- Holds lamp and sensor board of an optical encoder at a fixed distance, to either side of a turning glass disc. The head is aligned and tested on the bench, then fitted with the disc already on the shaft.
- Datum: bracket face and shaft axis, y up; depths run rearward.
- Bracket: a round nose, 16 mm across and 2.5 mm high, is true to the shaft and locates the head. M2.5 threads at (±21.5, 0).
- Disc: 33 mm across, from 6.5 to 7.5 mm deep. Its hub, 18 mm across, begins at 5 mm.
- Board: 50 mm across, front face 10.3 mm deep, held by the same two screws.
- Lamp: 4.7 mm across with a wider rim, at (0, −14), its rim seated 1.8 mm deep and shining rearward. Its leads run to the board at y = −22.
- The bracket's recess is 70 mm across.
- About 80 °C; the sensor's gap to the disc is only 0.6 mm. 30,000 a year.

With the disc already in place, a closed ring could slip over it, but the lamp inside the ring couldn't get to the disc's front. The carrier is a U, open upward, with 36 mm between its arms: the head slides up over the 33 mm disc with 1.5 mm to spare on each side.

It stops when the tongue between the arms meets the nose. The tongue's end is hollowed to the nose's 16 mm, so it centres the head sideways as well. No dowels are needed, and two M2.5 screws through bosses at the sides clamp board and carrier together.

The tongue also holds the lamp in a 4.86 mm hole, with a pocket for its rim and leads. It is 4.6 mm deep and so stays clear of the hub by 0.4 mm and of the disc by 1.9 mm.

A 0.6 mm gap at 80 °C asks for a plastic that neither creeps nor swells much: PPS with 40% glass. Injection moulding suits the 2 mm walls, which have 1° of draft toward the board.

The part in build123d (millimetres):

```python
"""Carrier. The bracket's face lies at z = -70.5, and depths run from it toward -z."""

from functools import cache
from math import radians, tan
from build123d import *

DRAFT = 1
WEB_Z = -70.5
NOSE_D = 16
TRACK_R = 14
CARRIER_D, CARRIER_BORE, CARRIER_H, ARM_L, TONGUE_W, LUG_R = 40, 36, 10.3, 12, 11, 21.5
LAMP_D = 4.7
LAMP_Z = -72.3
ENCODER_Z = WEB_Z - CARRIER_H
UP = (Align.CENTER, Align.CENTER, Align.MIN)
CUT = Mode.SUBTRACT
LUGS = [(-LUG_R, 0), (LUG_R, 0)]


def turned(*points):
    """A solid of revolution through (diameter, z) points; a third number rounds that corner."""
    with BuildPart() as solid:
        with BuildSketch(Plane.XZ) as section:
            Polygon(*[(d / 2, z) for d, z, *_ in points], align=None)
            for d, z, radius in (point for point in points if len(point) == 3):
                fillet(section.vertices().sort_by_distance((d / 2, z, 0))[0], radius)
        revolve(axis=Axis.Z)
    return solid.part


def raised(sketch, z0, z1, draft=0):
    """The sketch drawn from z0 to z1, narrowing by the draft."""
    with BuildPart() as solid:
        for face in sketch.faces():
            extrude(Pos(0, 0, z0) * (face if face.normal_at().Z * (z1 - z0) > 0 else -face), abs(z1 - z0), taper=draft)
    return solid.part


def rods(places, d, z0, z1, d1=None):
    """Upright pins or holes at (x, y) places."""
    return [Pos(*xy) * turned((0, z0), (d, z0), (d1 or d, z1), (0, z1)) for xy in places]


@cache
def make_carrier():
    """Open toward +y, so that the finished read head slides over the disc until its tongue meets the bracket's nose."""
    lean = 2 * (LAMP_Z - ENCODER_Z) * tan(radians(DRAFT))
    with BuildSketch() as wall:
        for d, mode in ((CARRIER_D, Mode.ADD), (CARRIER_BORE, CUT)):
            with Locations((0, ARM_L)):
                SlotCenterToCenter(2 * ARM_L, d, rotation=90, mode=mode)
        with Locations((0, ARM_L)):
            Rectangle(2 * CARRIER_D, 2 * CARRIER_D, align=(Align.CENTER, Align.MIN), mode=CUT)
    with BuildPart() as carrier:
        add([raised(wall.sketch, LAMP_Z, WEB_Z), raised(wall.sketch, LAMP_Z, ENCODER_Z, DRAFT)])
        add(rods(LUGS, 6, WEB_Z, LAMP_Z) + rods(LUGS, 6, LAMP_Z, ENCODER_Z, 6 - lean))
        add(rods(LUGS, 2.8, LAMP_Z, WEB_Z) + rods(LUGS, 2.8, LAMP_Z, ENCODER_Z, 2.8 + lean), mode=CUT)
        with BuildSketch(Plane.XY.offset(WEB_Z)):
            Rectangle(TONGUE_W, CARRIER_BORE / 2 + 0.5, align=(Align.CENTER, Align.MAX))
            Circle(NOSE_D / 2, mode=CUT)
            with Locations((0, -TRACK_R)):
                Circle(LAMP_D / 2 + 0.08, mode=CUT)
        extrude(amount=LAMP_Z - WEB_Z - 2.8)
        with Locations((0, -TRACK_R - 2, LAMP_Z)):
            Box(LAMP_D + 2, 10, 3, align=UP, mode=CUT)  # room for the lamp's rim and leads
    return carrier.part


result = make_carrier()
```
